This body carries drive and magnet of a welding tractor; 300 a year. Datum: floor under the tractor's middle; x travel, y toward the arc, z up; mm.

- Mating faces: bottom plate z 8, deck z 56, rear wall y 33, bearing retainers y −40, ends x −85, 80.
- Axles along y, (x,z) (±48.8,27.5): 35×11 bearings sunk 7.9 from the front; M3 24 either side. Left: greased 33.8 worm wheel to y −1, 22×4 seal from y 8.5.
- Upright worm (−71.3,−5.5): bearings 19×6 from z 10.5, 22×7 from z 41.5.
- Chain: |x|<65, y 23..32, z 11..44; its tensioner, a 13 mm roller at x 0, up to z 48.2.
- Magnet: x −28..38, y −29..19, tilting up to z 55; front M4 (−2,15), (12,15).
- Left end (y,z): 10 mm crank bushes (12.5,45), 6 mm stop (−22.9,41). Both ends: M6 (22,27.5); 3 mm leads from (−30.5,13) left and (−35.5,37.5) right to the deck's 11 mm hole at x −47.5, y −15.5.
- Crank's web swings in x −37..−31.5, y 7..24, z 34..55.8; magnet's link in x −31.3..−28.2, y 6..23, z 22..55.3.
- Deck M4: (−72,−33.5), (−52,−33.5), (−44.5,3.5), (62,−15), (±62,26). The chassis's lug hangs under the deck: x from 74.5, y −23..0, down to z 43.5.
- Rear M4: x −77/74, z 14/49; 4 mm dowels: x −77/74, z 22.
- Bottom M3: (−73,−35.5), (5,−35.5), (70,−35.5), (−77,12), (74,12).

A steel body would draw the magnet's flux and collect grinding dust, so this is a 165 x 73 x 48 mm block of 6061-T6, milled and bored.

The left bearing's 35 mm bore runs on to y 0. The 33.8 mm worm wheel can then go in from the front with its axle, and the bearing closes the grease chamber behind it. Under the worm a solid 2 mm floor remains. Its two bearings sit on shoulders of one stepped bore from the top.

The right bearing seat is 8.2 mm deep. That leaves 0.3 mm behind the bearing, but only 0.8 mm of metal to the magnet bay.

The chain's room is open to the rear and below, so sprockets and chain go in freely. Its roof at z 48.5 leaves 7.5 mm for the deck's threads. The magnet bay reaches the deck behind y −14, where the tilted magnet needs the height. The leads lie in open grooves, 5 mm wide and 6 mm deep.

The model, in CadQuery:

```python
"""Drive case. Aluminium, which neither shunts the magnet nor gathers grit. It is open to the rear for sprockets and chain."""

import cadquery as cq
import math

PX, NX, PY, NY, PZ, NZ = (1, 0, 0), (-1, 0, 0), (0, 1, 0), (0, -1, 0), (0, 0, 1), (0, 0, -1)
BOTH = (-1, 1)
PITCH = {3: 0.5, 4: 0.7, 5: 0.8, 6: 1, 8: 1.25, 10: 1.5}
DRILL_POINT = 0.3  # height of a 118 degree point, in diameters
TIGHT = 0.02  # a dowel's seat is reamed so much under its size


class Holes:
    """A pattern of holes. kind: drill, ream, bore, tap or flat (a counterbore)."""

    def __init__(self, kind, d, depth, along, at, through=False, lead=0, ramp=45):
        self.kind, self.d, self.depth = kind, d, depth
        self.along, self.at, self.through = along, at, through
        self.lead = lead  # chamfer at the mouth
        self.ramp = ramp  # the chamfer's angle to the axis

    @property
    def pilot(self):
        """Diameter and full depth of the drilled hole."""
        if self.kind == "tap":
            pitch = PITCH[self.d]
            return round(self.d - pitch + 0.01, 1), self.depth + 2.5 * pitch
        if self.kind == "ream":
            return round(self.d - 0.2, 1), self.depth + 0.8
        return self.d, self.depth


def cut_holes(body, patterns):
    """Cuts a table of hole patterns from the body."""
    for h in patterns.values():
        r = h.d / 2
        outline = [(0, 0), (r + h.lead, 0), (r, round(h.lead / math.tan(math.radians(h.ramp)), 4)), (r, h.depth)]
        if h.through or h.kind in ("flat", "bore"):
            outline += [(0, h.depth)]
        else:
            d, deep = h.pilot
            outline += [(d / 2, h.depth), (d / 2, deep), (0, deep + DRILL_POINT * d)]
        outline = list(dict.fromkeys(outline))  # without repeated points
        tool = cq.Workplane("XZ").polyline(outline).close().revolve(360, (0, 0), (0, 1)).val()
        x, y, z = h.along
        for point in h.at:
            plane = cq.Plane(cq.Vector(*point), cq.Vector(y, z, x), cq.Vector(x, y, z))
            body = body.cut(tool.moved(cq.Location(plane)))
    return body


def between(x, y, z):
    """A block that spans these ranges."""
    return cq.Workplane("XY", origin=(x[0], y[0], z[0])).box(x[1] - x[0], y[1] - y[0], z[1] - z[0], centered=False)


WHEEL_D = 55
AXLE_Z = WHEEL_D / 2
AXLE_X = 48.8
DECK_L, DECK_W, DECK_Z, DECK_T = 170, 125, 61, 5
END_X = DECK_L / 2
UNDER_DECK = DECK_Z - DECK_T
CLEARANCE = 5.5
BOTTOM_T = 2.5
CASE_X, CASE_Y, CASE_Z = (-END_X, END_X - DECK_T), (-40, 33), CLEARANCE + BOTTOM_T  # the drive case between the wheels
BAY_R = 5.2
MAGNET_BAY, MAGNET_BAY_Y, BAY_ROOF = (-29.3, 43), (-31, 25), (-14, 47)  # the roof: up to y, from z; behind it the bay reaches the deck
CHAIN_BAY_X, CHAIN_ROOM = 68.5, (18.5, 48.5)  # from y, up to z
LINK_ROOM, WEB_ROOM = (-33, 2.5), (-38, 1.7, 33, 3.2)  # from x, from y; the crank's web also: floor, corner radius
MODULE = 1.25
WORM_D = 15
WHEEL_TEETH = 24
GEAR_D = WHEEL_TEETH * MODULE
WORM_CENTRES = (WORM_D + GEAR_D) / 2
WORM_X, WORM_Y, CHAMBER_Y = -AXLE_X - WORM_CENTRES, -5.5, 0
LOWER_BEARING, UPPER_BEARING, WORM_SEATS, CHAMBER_FLOOR = (19, 6), (22, 7), (10.5, 41.5), 2  # 698 and 608: outside, width; their heights
FRONT_BEARING = (35, 11)
SEAT_GRIP = 0.01
RETAINER_SCREWS = [(s * 24, 0) for s in BOTH]  # from the axle
SLEEVE_D = 22.5
SEAL_OUTSIDE = 22
SEAL_Y = 8.5
AXLE_WAY = 20
MAGNET_X = 5
CRANK_Y = 12.5
CRANK_Z = 45
CRANK_BUSH = (10, 7.5, 15, 1)  # outside, length, flange and its thickness
LEVER_RADII = (7.5, 5)
LEVER_RISE = 7
LEVER_ELBOW = 38
STOP_D = 6
STOP_SEAT = 10
STOP_REACH = (24, 34)
STOP_DROP = LEVER_RADII[0] + STOP_D / 2
FLANK = math.radians(LEVER_RISE) + math.asin((LEVER_RADII[0] - LEVER_RADII[1]) / LEVER_ELBOW)
STOPS = [(reach * math.cos(FLANK) + STOP_DROP * math.sin(FLANK), reach * math.sin(FLANK) - STOP_DROP * math.cos(FLANK)) for reach in STOP_REACH]
STOP_SEATS = [Holes("ream", STOP_D - TIGHT, STOP_SEAT, PX, [(-END_X, CRANK_Y - s * x, CRANK_Z + y)], lead=0.3) for s, (x, y) in zip(BOTH, STOPS)]
SENSOR_LEAD_Z = 37.5
BASE_SCREWS = [(-72, -33.5), (-52, -33.5), (-44.5, 3.5)]
CABLE_HOLE, CABLE_HOLE_D = (-47.5, -15.5), 11  # the deck's hole, which passes the sensors' plugs
GROOVE_W, GROOVE_DEEP, GROOVE_Y, GROOVE_FRONT = 5, 6, -30.5, -35.5  # the sensors' leads are laid in open grooves
GROOVES = [[(CASE_X[0], GROOVE_Y), (-79, GROOVE_Y), (-68, -22), CABLE_HOLE],
           [(CASE_X[1], GROOVE_FRONT), (-30, GROOVE_FRONT), (-39, -31), CABLE_HOLE]]
END_GROOVES = [[(y, z), (y, DECK_Z)] for y, z in ((GROOVE_Y, CLEARANCE), (GROOVE_FRONT, SENSOR_LEAD_Z))]
FOOT_X = -28.5
FOOT_Y = -14.5
FOOT_PITCH = 53
INSULATOR_SCREWS = [(80.5, -11.5), (70.5, 56)]  # the first goes into the chassis's lug
ARM_Z = 27.5
ARM_BOLT_Y = 22
BOTTOM_SCREWS = [(x, -35.5) for x in (-73, MAGNET_X, 70)] + [(x, 12) for x in (-77, 74)]
WALL_SCREWS, WALL_DOWELS = ([(x, z) for x in (-77, 74) for z in heights] for heights in ((14, 49), (22,)))
SEAT_SCREWS = [(MAGNET_X + s * 7, 15) for s in BOTH]
CASE_SCREWS = [(62, -15), (-62, 26), (62, 26)]
FOOT_SCREWS = [(FOOT_X, FOOT_Y + s * FOOT_PITCH / 2) for s in BOTH]
LUG_Z = 43.5
LUG_ROOM = (12, 26)
WEB_T, FRONT_SEAT = UNDER_DECK - CHAIN_ROOM[1], 8.2
UPPER_MOUTH, LOWER_MOUTH = WORM_SEATS[1] + UPPER_BEARING[1], WORM_SEATS[0] + LOWER_BEARING[1] + 0.5
CASE_HOLES = {
    "bottom plate screws": Holes("tap", 3, 7, PZ, [(x, y, CASE_Z) for x, y in BOTTOM_SCREWS], lead=0.4),
    "sleeve seat": Holes("bore", SLEEVE_D, UNDER_DECK - UPPER_MOUTH, NZ, [(WORM_X, WORM_Y, UNDER_DECK)], lead=0.5),
    "upper worm seat": Holes("bore", UPPER_BEARING[0] - SEAT_GRIP, UPPER_BEARING[1], NZ, [(WORM_X, WORM_Y, UPPER_MOUTH)]),
    "room for the worm": Holes("drill", LOWER_BEARING[0] + 0.5, WORM_SEATS[1] - LOWER_MOUTH, NZ, [(WORM_X, WORM_Y, WORM_SEATS[1])]),
    "lower worm seat": Holes("bore", LOWER_BEARING[0] - SEAT_GRIP, LOWER_MOUTH - WORM_SEATS[0], NZ, [(WORM_X, WORM_Y, LOWER_MOUTH)]),
    "room under the worm": Holes("flat", 16, UNDER_DECK - CASE_Z - CHAMBER_FLOOR, NZ, [(WORM_X, WORM_Y, UNDER_DECK)]),
    "base screws": Holes("tap", 4, 7, NZ, [(x, y, UNDER_DECK) for x, y in BASE_SCREWS[:2]]),
    "M4 in the solid": Holes("tap", 4, 10.5, NZ, [(x, y, UNDER_DECK) for x, y in BASE_SCREWS[2:] + CASE_SCREWS[:1]]),
    "M4 in the web": Holes("tap", 4, WEB_T, NZ, [(x, y, UNDER_DECK) for x, y in CASE_SCREWS[1:]], True),
    "room for the bush": Holes("flat", CABLE_HOLE_D + 2, GROOVE_DEEP, NZ, [(*CABLE_HOLE, UNDER_DECK)]),
    "room for a foot screw": Holes("flat", CABLE_HOLE_D + 2, 1.5, NZ, [(*FOOT_SCREWS[0], UNDER_DECK)]),
    "gear chamber": Holes("bore", FRONT_BEARING[0] - SEAT_GRIP, CHAMBER_Y - CASE_Y[0], PY, [(-AXLE_X, CASE_Y[0], AXLE_Z)], lead=0.5),
    "right bearing seat": Holes("bore", FRONT_BEARING[0] - SEAT_GRIP, FRONT_SEAT, PY, [(AXLE_X, CASE_Y[0], AXLE_Z)], lead=0.5),
    "axle ways": Holes("drill", AXLE_WAY, CHAIN_ROOM[0] - CASE_Y[0], PY, [(s * AXLE_X, CASE_Y[0], AXLE_Z) for s in BOTH], True),
    "retainer screws": Holes("tap", 3, 6, PY, [(s * AXLE_X + x, CASE_Y[0], AXLE_Z + z) for s in BOTH for x, z in RETAINER_SCREWS]),
    "seal seat": Holes("bore", SEAL_OUTSIDE, CHAIN_ROOM[0] - SEAL_Y, NY, [(-AXLE_X, CHAIN_ROOM[0], AXLE_Z)], lead=0.6, ramp=30),  # DIN 3760, H8
    "hinge seat screws": Holes("drill", 4.5, MAGNET_BAY_Y[0] - CASE_Y[0], PY, [(x, CASE_Y[0], z) for x, z in SEAT_SCREWS], True),
    "wall screws": Holes("tap", 4, 8, NY, [(x, CASE_Y[1], z) for x, z in WALL_SCREWS]),
    "wall dowels": Holes("ream", 4 - TIGHT, 5, NY, [(x, CASE_Y[1], z) for x, z in WALL_DOWELS], lead=0.3),
    "crank bushes": Holes("ream", CRANK_BUSH[0] - TIGHT, END_X + WEB_ROOM[0], PX, [(-END_X, CRANK_Y, CRANK_Z)], True, 0.4),
    "lever's off stop": STOP_SEATS[1],
    **{side + " arm bolt": Holes("tap", 6, abs(end) - CHAIN_BAY_X, inward, [(end, ARM_BOLT_Y, ARM_Z)], True) for side, end, inward in zip(("left", "right"), CASE_X, (PX, NX))},
}


def magnet_bay(front, top):
    """The room of the magnet, from y = front and up to z = top, with a bulge for its link."""
    bay = between(MAGNET_BAY, (front, MAGNET_BAY_Y[1]), (0, top)).edges("|Z").fillet(BAY_R)
    bulge = between((LINK_ROOM[0], 0), (LINK_ROOM[1], MAGNET_BAY_Y[1]), (0, top)).edges("|Z").fillet(BAY_R)
    return bay.union(bulge)


def chain_room():
    return between((-CHAIN_BAY_X, CHAIN_BAY_X), (CHAIN_ROOM[0], CHAIN_ROOM[0] + DECK_W), (-BAY_R, CHAIN_ROOM[1])).edges("|Y").fillet(BAY_R)


def groove(workplane, a, b):
    """Draws a slot whose round ends are centred on a and b."""
    dx, dy = b[0] - a[0], b[1] - a[1]
    middle = ((a[0] + b[0]) / 2, (a[1] + b[1]) / 2)
    return workplane.pushPoints([middle]).slot2D(math.hypot(dx, dy) + GROOVE_W, GROOVE_W, math.degrees(math.atan2(dy, dx)))


lug_room = (  # room for the chassis's lug
    cq.Workplane("XY", origin=(CASE_X[1], INSULATOR_SCREWS[0][1], LUG_Z - 0.5))
    .box(*LUG_ROOM, DECK_Z, centered=(True, True, False))
    .edges("|Z")
    .fillet(BAY_R)
)
web_room = (
    between((WEB_ROOM[0], 0), (WEB_ROOM[1], MAGNET_BAY_Y[1]), (WEB_ROOM[2], WEB_ROOM[2] + DECK_Z))
    .edges("|Z")
    .fillet(WEB_ROOM[3])
)

case = (
    between(CASE_X, CASE_Y, (CASE_Z, UNDER_DECK))
    .cut(lug_room)
    .cut(chain_room())
    .cut(magnet_bay(MAGNET_BAY_Y[0], BAY_ROOF[1]))
    .cut(magnet_bay(BAY_ROOF[0], UNDER_DECK))
    .cut(web_room)
)

# the leads' grooves, along the top and down each end
for way in GROOVES:
    for a, b in zip(way, way[1:]):
        case = case.cut(groove(cq.Workplane("XY", origin=(0, 0, UNDER_DECK)), a, b).extrude(-GROOVE_DEEP))
for x, ends in zip(CASE_X, END_GROOVES):
    case = case.cut(groove(cq.Workplane("YZ", origin=(x, 0, 0)), *ends).extrude(GROOVE_DEEP, both=True))

result = cut_holes(case, CASE_HOLES)
```
